Two of these hold a rover's camera stack at its upward tilt. In side view, x runs forward and z up from the base plate's top.

- Base plate: M3 screws come up at x 47 and 65 and project 5.2 mm. Its front edge is at x 84.
- Carrier: a 3 mm sheet whose back face leans back 15° from the vertical and passes through (62.1, 33.5). M3 screws come through it from the front, 12 mm above and 21 mm below that point along the face, and project 4.2 mm. Its lower edge is 31 mm below the point.
- Boards in front of the carrier come down to z 6.1 at x 76.
- A post behind ends at x 33.
- Load: 2.5 N per bracket in a bump, acting ahead of the carrier.
- Screws are undone now and then for service.
- Sixteen a year.

The tilt has to come out right without adjustment, so I build the 15° face into a solid gusset. Sintered in black PA12, lying on its side, it needs no tool and no angled machining.

It is 10 mm wide. The upright is 8 mm thick and rises 18 mm up the carrier's face from the given point. It runs down into a foot from x 35 to 84, with a 6 mm radius at the knee. The cameras' weight hangs ahead of the front screw, so the foot continues under the carrier to the base's edge and props it there. It is 3.1 mm thick under the carrier, 0.5 mm clear of it, and ends in a block 6 mm high.

Threads cut in nylon wear with repeated service, so four holes, 4 mm across and 6 mm deep, take heat-set M3 inserts. They keep 3 mm of nylon on either side, 2 mm behind the upper one, and 2.4 mm between the front foot hole and the sloping face.

CAD program (OpenSCAD, mm):

```openscad
// Camera bracket. A gusset whose toe reaches under the carrier; z = 0 on the base.

$fn = 96;

WASHER_T = 0.8;
NUT_H = 2.4;
INSERT_D = 4;
DECK_Z = 60;
PCB_T = 1.6;
CAMERA_TILT = 15;
CAMERA_AT = [77, 0, 97.5];
FRONT_GAP = 6;
REAR_GAP = WASHER_T + NUT_H;
COMPUTER_FACE = -PCB_T - FRONT_GAP;
COMPUTER_BACK = COMPUTER_FACE - PCB_T;
CARRIER_BOTTOM = -31;
CARRIER_T = 3;
CARRIER_FACE = COMPUTER_BACK - REAR_GAP;
CARRIER_BACK = CARRIER_FACE - CARRIER_T;
GUSSET_W = 10;
GUSSET_HEEL = 35;
GUSSET_TOE = 84;
GUSSET_FOOT = 4;
GUSSET_T = 8;
GUSSET_TOP = 18;
GUSSET_KNEE = -12;
GUSSET_KNEE_R = 6;
GUSSET_BLOCK = 6;
GUSSET_PLAY = 0.5;
GUSSET_FEET = [47, 65];
CARRIER_SCREWS = [12, -21];
INSERT_HOLE_L = 6;
eps = 0.01;

// A place in the camera stack's middle plane, as [x, height over the base].
function on_camera(up, forward) = [
    CAMERA_AT[0] - up * sin(CAMERA_TILT) + forward * cos(CAMERA_TILT),
    CAMERA_AT[2] - DECK_Z + up * cos(CAMERA_TILT) + forward * sin(CAMERA_TILT)
];

function polar(a) = [cos(a), sin(a)];

// Arc in an inner corner, between the walls whose normals into the material are at angles a and b.
function corner_arc(corner, r, a, b, steps = 24) =
    let (centre = corner - r * (polar(a) + polar(b)) / (1 + cos(a - b)))
    [for (i = [0:steps]) centre + r * polar(a + (b - a) * i / steps)];

module side() {
    seat = on_camera(CARRIER_BOTTOM - GUSSET_PLAY, CARRIER_BACK);
    knee = on_camera(GUSSET_KNEE, CARRIER_BACK - GUSSET_T);
    slope = atan2(knee[1] - GUSSET_FOOT, knee[0] - GUSSET_HEEL);
    polygon(concat(
        [
            [GUSSET_HEEL, 0],
            [GUSSET_TOE, 0],
            [GUSSET_TOE, GUSSET_BLOCK],
            [GUSSET_TOE - GUSSET_BLOCK, GUSSET_BLOCK],
            [GUSSET_TOE - GUSSET_BLOCK, seat[1]],
            seat,
            on_camera(GUSSET_TOP, CARRIER_BACK),
            on_camera(GUSSET_TOP, CARRIER_BACK - GUSSET_T)
        ],
        corner_arc(knee, GUSSET_KNEE_R, CAMERA_TILT, slope - 90),
        [[GUSSET_HEEL, GUSSET_FOOT]]
    ));
}

// Mouth at the origin, bored down along -z.
module insert_hole() {
    translate([0, 0, -INSERT_HOLE_L])
        cylinder(d = INSERT_D, h = INSERT_HOLE_L + eps);
}

module gusset() {
    difference() {
        rotate([90, 0, 0])
            linear_extrude(height = GUSSET_W, center = true)
                side();

        for (x = GUSSET_FEET)
            translate([x, 0, 0])
                rotate([180, 0, 0])
                    insert_hole();

        for (up = CARRIER_SCREWS) {
            mouth = on_camera(up, CARRIER_BACK);
            translate([mouth[0], 0, mouth[1]])
                rotate([0, 90 - CAMERA_TILT, 0])
                    insert_hole();
        }
    }
}

gusset();
```
